A toy robot's chest is a truck cab, and this is the pane of its left windscreen. An LED shines through it from about 6 mm behind, by way of a frosted film.

- The pane lies in a rebate in the back of a frame. Measured from the LED's axis, the frame's outline has corners at (−10.7, −17.6), (14.7, −13.1), (20.8, −6.0), (21.1, 10.9), (15.7, 16.4), (−17.0, 15.4), (−20.1, 10.1) and (−16.5, −12.1) mm.
- The rebate's wall lies 2.3 mm inside that outline, with 1 mm corner radii. It is 1.2 mm deep.
- The frame's opening begins 4 mm inside the outline. The cab's seat closes the rebate from behind.
- The pane should be sky blue and clear, and look electronic when lit.
- It must survive a child's knocks.
- 60,000 a year.

The pane must pass light, take knocks and drop into a rebate without being forced. I mould it in clear blue PC, which is tougher than most clear plastics, and draw it square to its face.

It is 1.2 mm thick, so the frame clamps it flat against the cab's seat. Its outline follows the frame's at 2.4 mm, which leaves 0.1 mm of play all round and 1.6 mm of overlap under the frame's lip.

That play is too small for the stub that a gate leaves. The outer side is therefore cut back to a straight flat, 0.5 mm inside the furthest corner, where the stub has room.

Ten raised lines, 0.55 mm wide at the foot, 0.4 mm at the crest and 0.2 mm high, run over the front like the tracks of a circuit board. They catch the light from behind. All of them end inside the frame's opening, so none lifts the pane off the lip.

The model, in build123d:

```python
"""Left screen."""

import math
from functools import cache
from build123d import *

DRAFT = 1.5
LINE_W = 0.7
GATE_ROOM = 0.5  # a flat or notch for the vestige of a gate that lies in a close seat
FRONT, SIDE, TOP = Plane.XZ, Plane.YZ, Plane.XY


def oblong(u0, u1, v0, v1, r=0):
    return [(u0, v0, r), (u1, v0, r), (u1, v1, r), (u0, v1, r)]


def turns(outline):
    """Each corner with its radius, the directions into and out of it, and the angle between them."""
    points = [Vector(*corner[:2]) for corner in outline]
    for k, (p, corner) in enumerate(zip(points, outline)):
        a, b = (p - points[k - 1]).normalized(), (points[(k + 1) % len(points)] - p).normalized()
        yield p, corner[2] if len(corner) > 2 else 0, a, b, math.atan2(a.cross(b).Z, a.dot(b))


def inset(outline, by):
    """The outline with every side moved inward; its corner radii follow."""
    corners = list(turns(outline))
    by *= math.copysign(1, sum(corner[4] for corner in corners))
    out = []
    for p, r, a, b, angle in corners:
        q = p + Vector(-a.Y - b.Y, a.X + b.X) * (by / (1 + a.dot(b)))
        r = r and r - by * math.copysign(1, angle)
        out.append((q.X, q.Y, r if r > 0.05 else 0))
    return out


def bends(outline):
    """Each corner as the start, middle, end and centre of its arc, and the arc's angle."""
    for p, r, a, b, angle in turns(outline):
        start, end = p - a * (r * math.tan(abs(angle) / 2)), p + b * (r * math.tan(abs(angle) / 2))
        centre = start + Vector(-a.Y, a.X) * math.copysign(r, angle)
        yield start, centre + (p - centre).normalized() * r if r else p, end, centre, math.degrees(angle) if r else 0


def sketch(view, outline, height=0):
    """The outline as a face."""
    arcs, edges = list(bends(outline)), []
    for (start, middle, end, _, angle), following in zip(arcs, arcs[1:] + arcs[:1]):
        if angle:
            edges.append(Edge.make_three_point_arc(start, middle, end))
        if (following[0] - end).length > 1e-6:
            edges.append(Edge.make_line(end, following[0]))
    return view.offset(height) * Face(Wire(edges))


def flat(*points):
    return Face(Wire.make_polygon(points))


def pad(view, outline, a, b, draft=DRAFT, edge=0):
    """The outline extruded from height a to height b, narrowing by the draft; edge rounds its far rim."""
    high = inset(outline, abs(b - a) * math.tan(math.radians(draft)))
    low = [(*corner[:2], 0) if not top[2] else corner for corner, top in zip(outline, high)]
    below, above = list(bends(low)), list(bends(high))
    up, down, faces = Vector(0, 0, b), Vector(0, 0, a), [sketch(TOP, low, a), sketch(TOP, high, b)]
    for k, (p, q) in enumerate(zip(below, above)):
        if (p[0] - below[k - 1][2]).length > 1e-6:
            faces.append(flat(below[k - 1][2] + down, p[0] + down, q[0] + up, above[k - 1][2] + up))
        if p[4]:
            faces.append(Face.revolve(Edge.make_line(p[0] + down, q[0] + up), abs(p[4]), Axis(p[3], (0, 0, p[4]))))
    solid = Solid(Shell(faces))
    if edge:
        solid = solid.fillet(edge, [e for e in solid.edges() if abs(e.center().Z - b) < 1e-6])
    return view * solid


def spot(view, at, height):
    return view.from_local_coords((*at[:2], height))


def facet(p, q, r, out):
    """The plane through three points, facing toward out."""
    normal = (Vector(q) - Vector(p)).cross(Vector(r) - Vector(p))
    return Plane(p, z_dir=normal * math.copysign(1, normal.dot(Vector(out))))


def reflected(plane, axis=0):
    flip = lambda v: tuple(-c if k == axis else c for k, c in enumerate(v))
    return Plane(flip(plane.origin), z_dir=flip(plane.z_dir))


def onto(view, plane, at, lift=0):
    """Where a point of the view falls on the plane."""
    p = spot(view, at, 0)
    return p + view.z_dir * (((plane.origin - p).dot(plane.z_dir) + lift) / view.z_dir.dot(plane.z_dir))


def relief(view, plane, outline, height, bevel=0.25, root=0.2):
    """A raised panel on a facet, or with a negative height the tool for a sunk one. Its flanks draw along the view."""
    low = [onto(view, plane, corner, -math.copysign(root, height)) for corner in outline]
    high = [onto(view, plane, corner, height) for corner in inset(outline, bevel)]
    return Solid(Shell([flat(*low), flat(*high), *[flat(low[k - 1], low[k], high[k], high[k - 1]) for k in range(len(low))]]))


def stroke(line, width=LINE_W):
    """The outline of a line of that width."""
    points = [Vector(*p) for p in line]
    ways = [(q - p).normalized() for p, q in zip(points, points[1:])]
    sides = [Vector(-a.Y - b.Y, a.X + b.X) * (width / 2 / (1 + a.dot(b))) for a, b in zip(ways[:1] + ways, ways + ways[-1:])]
    return [tuple(p + s)[:2] for p, s in zip(points, sides)] + [tuple(p - s)[:2] for p, s in zip(points, sides)][::-1]


def twin(piece):
    """A left-hand piece's mirror image, for the right side."""
    with BuildPart() as part:
        add(piece)
        mirror(about=SIDE, mode=Mode.REPLACE)
    return part.part


def cut(*tools):
    add(list(tools), mode=Mode.SUBTRACT)


FORWARD = (0, -1, 0)
SCREEN_FACE = facet((14, -48, 227), (51, -41.5, 227), (14, -45, 255), FORWARD)
FRAME = [(19.8, 221.5), (44.7, 226), (50.6, 233), (50.6, 249.8), (45.2, 255.3), (13, 254.3), (10, 249), (14, 227)]
PANE_T = 1.2


def screen_plane(side, lift=0.0):
    """The facet that a windscreen's seat is sunk in, moved out by lift."""
    plane = SCREEN_FACE if side > 0 else reflected(SCREEN_FACE)
    return Plane(onto(FRONT, plane, (side * 30, 239)) + plane.z_dir * lift, Vector(0, 0, 1).cross(plane.z_dir), plane.z_dir)


def on_screen(outline):
    return [tuple(screen_plane(1).to_local_coords(onto(FRONT, SCREEN_FACE, corner)))[:2] for corner in outline]


def softened(outline, r):
    return [(*corner[:2], r) for corner in outline]


TRACES = [[(-9, 9), (-9, 3), (-6, 1), (-6, -3)], [(-11, -2), (-8.5, -4), (-8.5, -8)], [(1, 10), (-1.5, 5.5), (-4, 5.5)], [(6, 9), (6, 1), (4, 0), (4, -8)],
          [(9, 9), (9, 2), (11.5, 1)], [(7, -7), (7, -2.5), (12, -2.5)], [(7.5, 9.5), (7.5, 3.5)], [(-2, -1), (-2, -4)], [(-4.5, -8.5), (-4.5, -10.5)], [(1.5, -2), (1.5, -8.5)]]


@cache
def make_screen(side):
    if side < 0:
        return twin(make_screen(1))
    outline = inset(on_screen(FRAME), 2.4)
    edge = max(corner[0] for corner in outline) - GATE_ROOM
    with BuildPart() as part:
        add(pad(TOP, softened(outline, 1), 0, PANE_T))
        cut(pad(TOP, oblong(edge, edge + 2, -20, 20), 0, PANE_T, -DRAFT))
        add([relief(TOP, TOP.offset(PANE_T), stroke(line), 0.2, 0.15) for line in TRACES])
    return part.part


result = make_screen(1)
```
